Water bounces off the glass onto a drone's spray lance and creeps back along it toward the aircraft. Something near the nozzle should make it drip off first.

- Lance: 14 mm aluminium tube, level in flight.
- The tube's front end lies 44 mm behind the nozzle's tip; a 14 mm bush closes it and stands 1.5 mm out.
- The jet fans out forward over 15 degrees from the tip and must stay free.
- It sits about 0.77 m ahead of the aircraft's centre, so each gram counts.
- It must not slide or turn. Spray, sun and knocks against window frames.
- 60 a year.

Creeping water leaves a tube where it meets a rim it has to climb. This ring rises from the tube to 34 mm in diameter, a step of 10 mm all round, and water drips from its lowest point.

The front face is steep, from 17 to 34 mm within 7 mm, so it turns the water early. The back falls away over 18 mm, first at 45 degrees and then almost flat, so it can ride over a window frame when the lance is drawn back. It all stays behind the nozzle, out of the jet.

The 14.2 mm bore slides over the tube and is glued along it, 31 mm in all, which also keeps the ring square. Sintered in PA12 it weighs about 12 g; in aluminium it would be 33 g at the far end of the lance.

The model, in build123d:

```python
"""Splash cone. Z runs forward along the lance; the tube's front end lies at z = 17, so the ring's last millimetre covers the bush."""

from build123d import *

FIT = 0.2  # on the diameter, in sintered nylon
LANCE_D = 14
SPLASH_CONE = [(17, -14), (20, -3), (34, 4), (34, 11), (17, 18)]


def turn(outside, bore=0, plane=Plane.XY, mode=Mode.ADD):
    """Revolves an outline of (diameter, z) about the plane's normal; the bore is a diameter or a second outline."""
    inside = bore if isinstance(bore, list) else [(bore, outside[0][1]), (bore, outside[-1][1])]
    with BuildSketch(Plane(plane.origin, plane.x_dir, -plane.y_dir)) as half:
        Polygon(*[(d / 2, z) for d, z in outside + inside[::-1]], align=None)
    revolve(half.sketch, Axis(plane.origin, plane.z_dir), mode=mode)


outside = SPLASH_CONE
bore = LANCE_D + FIT

with BuildPart() as piece:
    turn(outside, bore)

result = piece.part
```
